- Main body of a small carrier robot. It joins wheels, drive and tipping deck, and houses chains and electronics. Outdoors, 40 a year.
- Datum: x from midway between the axles, rear positive; y from the centreline; z from the ground.
- Four wheel bearings seat outside at y ±165, x ±381, z 203: M12 on 92 × 92, 6 mm dowels 52 to either side. A 60 mm sprocket hub rests in each opening during fitting, and turns in it afterwards.
- Deck hinge pins, 20 mm: x 418, z 292.
- Chain idlers, necks 16.5 wide: x 229, sliding from z 204 to 304.
- Gearboxes on the floor: x -381, y ±74, four M8 on 100 × 60.
- Battery boxes outside, M8: x 0 and ±80 at z 147; ±154 at z 228; ±182 at z 318.
- Electronics case, M6: x 37 and 204, y ±42.
- Hinge pin keepers outside, M6: x 390 and 446, z 310.
- Chain guards, M4: x ±155, z 274. Idler covers, M4 tapped into the idler channels, with 6.6 mm holes in the wall to clear the tips: x 218 and 240, z 163. Chain slides on the floor, 4.2 mm tapping screws: x 0 and ±260, y ±136.
- Cable grommets, 16 mm holes: x -60 and 85 at z 317; -225 at z 292.
- A separate nose joins at x -545.
- Welded in: a sloping skid plate where the floor ends at x -474; bulkheads at x ±455, cross members at ±310.5 and a rear plate at 539.5; two bearing carriers at y ±38, between the rear cross member and bulkhead; a channel outside, round each idler slot, its middle at z 235; a channel inside each wall at x -106, on which the level deck rests. A plate over each end bay closes it to a box, against twist.
- Tipping stretches the body with 7.2 kN and bends it by 930 N m. One lifted wheel twists it by as much.
- Ground clearance 100.

The bearings fix the width at 330 mm, and everything else hangs on two walls and a floor. One S355 plate, 3 mm thick, laser-cut and bent to a U gives all three with two bends and no long seams.

The floor lies at z 118 and the walls rise to 346, above the hinge, and to 359 over the front axle. A 260 × 80 window in each wall saves weight and costs little: with both cut, tipping loads the walls' upper edges by 930,000 N mm / 75,000 mm³ + 7,200 N / 1,880 mm² = 16 MPa. Twist is harder: an estimated 200 MPa against a yield of 355, to be tested. That counts on the closed boxes at both ends: the open U alone, with both windows cut, would see 930,000 N mm × 3.04 mm / 5,800 mm⁴ = 490 MPa in shear, where this steel yields at about 205.

The axle openings are 62 mm, for the sprocket hubs. The M6, M8 and M12 bolt holes in the walls are sized for weld nuts, because hands can't reach behind them later. Idler slots are 17 wide. Hinge and dowel holes are finished in a jig after welding, to line up across the tub. Drain holes in the floor let water out, and a 52 mm hole under the front axles gives access to their inner ends.

CAD program (CadQuery, mm):

```python
"""Tub."""

import math
import cadquery as cq

PLATE = 3.04
SHEET = 1.9
SKIN = 1.21
PLATE_R = 3.5
EDGE_BREAK = 0.3
M4_HOLE, M6_HOLE, M8_HOLE = 4.5, 6.6, 9
WELD_HOLE = {6: 8, 8: 10.5, 12: 14.8}
SIDES = (-1, 1)  # left, right
TYRE_R = 203
AXLE_X, AXLE_Z = 381, TYRE_R
TUB_Y, TUB_Z, NOSE_X, TAIL_X = 165, 118, -592, 545
FLOOR_Z = TUB_Z + PLATE
FLOOR_X = -474
NOSE_SEAM_X = -545
NOSE_LOW, NOSE_TOP, BROW_Z, WALL_Z = 153, 270, 359, 346
SKID_Z, SKID_X = FLOOR_Z + PLATE_R, -568  # where the wall's lower edge starts and stops rising
# x, z; a third number rounds that corner
WALL_OUTLINE = [(FLOOR_X, TUB_Z), (TAIL_X, TUB_Z), (TAIL_X, WALL_Z, 60), (-180, WALL_Z, 20), (-205, BROW_Z, 20), (-487, BROW_Z, 28), (-510, 315, 30),
                (SKID_X, NOSE_TOP), (NOSE_X, NOSE_TOP), (NOSE_X, NOSE_LOW), (SKID_X, NOSE_LOW), (FLOOR_X, SKID_Z)]
SPARE_HOLES = [(-475, 336, 13), (-443, 336, 7), (-424, 336, 12), (-221, 333, 12), (-28, 332, 5), (0, 332, 5), (500, 318, 9)]  # x, z, diameter
WALL_WINDOW, WALL_WINDOW_Z = (260, 80), 212  # behind the battery box: it saves weight and shows the chain's slack
DRAINS, DRAIN_D = [(-200, 0), (AXLE_X, 0), (AXLE_X, -90), (AXLE_X, 90), (496, 0)], 12  # one in each bay
CIRCLIP_HOLE = 52  # the front axles' circlips go in through it, and it drains their bay
UCF_BOLTS = 92
DOWEL_D = 6
DOWEL_X = 52
AXLE_HOLE = 62  # the sprocket's hub rests in it until the axle is pushed in, then turns in it with 1 mm all round
CHAIN_PITCH = 19.05
TEETH = 20
IDLER_TEETH = 13
PITCH_R, IDLER_R = (CHAIN_PITCH / 2 / math.sin(math.pi / teeth) for teeth in (TEETH, IDLER_TEETH))
IDLER_X, IDLER_Z, IDLER_TRAVEL = AXLE_X - 8 * CHAIN_PITCH, AXLE_Z + PITCH_R + IDLER_R, 100  # at the foot of its slot it has taken up 43 of chain, 2.3%
IDLER_SLOT = 17
IDLER_TRACK_Z = 235
IDLER_COVER_SCREWS = [(-11, -72), (11, -72)]  # from the track's middle
SLIDE = (600, 30, 12)
SLIDE_SCREWS = (-260, 0, 260)
GUARD_Y = 119.5
GUARD_TAB_X = 155
GUARD_SCREW_Z = 274
SLIDE_Y = GUARD_Y + SKIN + 0.5 + SLIDE[1] / 2  # its edge keeps the guard's apron off the chain
GEAR_Y = 74
GEAR_FEET = (100, 60)
TRAY_L = 340
TRAY_BOLT_Z = 147
TRAY_CHEEK = 127
TRAY_BOLTS = [*((x, TRAY_BOLT_Z) for x in (-80, 0, 80)), *((end * (TRAY_L / 2 - 16), TUB_Z + TRAY_CHEEK - 17) for end in SIDES)]  # three low on the battery box, and one higher up near each end
COVER_BOLT = (182, 318)
BATTERY = (260, 168, 180)
TERMINAL_X = 85
PAD_T, PAD_SQUEEZE = 3, 0.8  # the strap presses the battery into its foam pad
BATTERY_Z = TUB_Z + SHEET + PAD_T - PAD_SQUEEZE
LEAD_Z = BATTERY_Z + BATTERY[2] + 15
WALL_GROMMETS = [(-60, LEAD_Z), (TERMINAL_X, LEAD_Z), (-225, 292)]
GROMMET_HOLE = 16
HINGE_X, HINGE_Z = 418, 292
HINGE_D = 20
KEEPER_BOLTS = 56
KEEPER_UP = 18
CASE_BOLTS = [(x, side * 42) for x in (37, 204) for side in SIDES]
ACROSS = 2 * (TUB_Y + 1)  # through both walls


def beside():
    """A workplane just outside the tub, facing its walls."""
    return cq.Workplane("XZ", origin=(0, TUB_Y + 1, 0))


def wall_holes(places, d):
    return beside().pushPoints(places).circle(d / 2).extrude(ACROSS)


def floor_holes(places, d):
    return cq.Workplane("XY", origin=(0, 0, TUB_Z)).pushPoints(places).circle(d / 2).extrude(PLATE)


def grid(x, y, dx, dy):
    return [(x + i * dx / 2, y + k * dy / 2) for i in SIDES for k in SIDES]


# the bent channel
length, height = TAIL_X - NOSE_SEAM_X, BROW_Z - TUB_Z
inside = (
    cq.Workplane("XY", origin=(NOSE_SEAM_X, 0, FLOOR_Z))
    .box(length, 2 * (TUB_Y - PLATE), height, centered=(False, True, False))
    .edges("|X and <Z").fillet(PLATE_R)
)
tub = (
    cq.Workplane("XY", origin=(NOSE_SEAM_X, 0, TUB_Z))
    .box(length, 2 * TUB_Y, height, centered=(False, True, False))
    .edges("|X and <Z").fillet(PLATE_R + PLATE)
    .cut(inside)
)

# the walls' outline
walls = beside().polyline([corner[:2] for corner in WALL_OUTLINE]).close().extrude(ACROSS)
for x, z, *radius in WALL_OUTLINE:
    if radius:
        walls = walls.edges(cq.selectors.NearestToPointSelector((x, 0, z))).fillet(radius[0])
tub = tub.intersect(walls)

# openings in the walls
for x, z, d in SPARE_HOLES:
    tub = tub.cut(wall_holes([(x, z)], d))
idler_slot = (
    beside()
    .center(IDLER_X, IDLER_Z - IDLER_TRAVEL / 2)
    .rect(IDLER_SLOT, IDLER_TRAVEL + IDLER_SLOT + 2)
    .extrude(ACROSS)
    .edges("|Y").fillet(1.5)
)
window = beside().center(0, WALL_WINDOW_Z).rect(*WALL_WINDOW).extrude(ACROSS).edges("|Y").fillet(30)
tub = (
    tub.cut(wall_holes([(-AXLE_X, AXLE_Z), (AXLE_X, AXLE_Z)], AXLE_HOLE))
    .cut(wall_holes(WALL_GROMMETS, GROMMET_HOLE))
    .cut(wall_holes([(k * GUARD_TAB_X, GUARD_SCREW_Z) for k in SIDES], M4_HOLE))
    .cut(wall_holes([(IDLER_X + x, IDLER_TRACK_Z + z) for x, z in IDLER_COVER_SCREWS], M6_HOLE))
    .cut(idler_slot)
    .cut(window)
)

# holes in the floor
tub = (
    tub.cut(floor_holes([p for side in SIDES for p in grid(-AXLE_X, side * GEAR_Y, *GEAR_FEET)], M8_HOLE))
    .cut(floor_holes(CASE_BOLTS, M6_HOLE))
    .cut(floor_holes([(x, side * SLIDE_Y) for x in SLIDE_SCREWS for side in SIDES], M4_HOLE))
    .cut(floor_holes(DRAINS, DRAIN_D))
    .cut(floor_holes([(-AXLE_X, 0)], CIRCLIP_HOLE))
)

# break every cut edge: those across the plate are shorter, and the bends' tangent lines run the floor's whole length
tub = (
    tub.edges()
    .filter(lambda edge: PLATE + 1 < edge.Length() < TAIL_X - FLOOR_X - 1)
    .chamfer(EDGE_BREAK)
)

# the weld nuts' seats and the jig's holes stay square
for x in (-AXLE_X, AXLE_X):
    tub = tub.cut(wall_holes(grid(x, AXLE_Z, UCF_BOLTS, UCF_BOLTS), WELD_HOLE[12]))
    tub = tub.cut(wall_holes([(x + k * DOWEL_X, AXLE_Z) for k in SIDES], DOWEL_D))
tub = (
    tub.cut(wall_holes([(HINGE_X, HINGE_Z)], HINGE_D))
    .cut(wall_holes([(HINGE_X + k * KEEPER_BOLTS / 2, HINGE_Z + KEEPER_UP) for k in SIDES], WELD_HOLE[6]))
    .cut(wall_holes([*TRAY_BOLTS, *((k * COVER_BOLT[0], COVER_BOLT[1]) for k in SIDES)], WELD_HOLE[8]))
)

result = tub
```
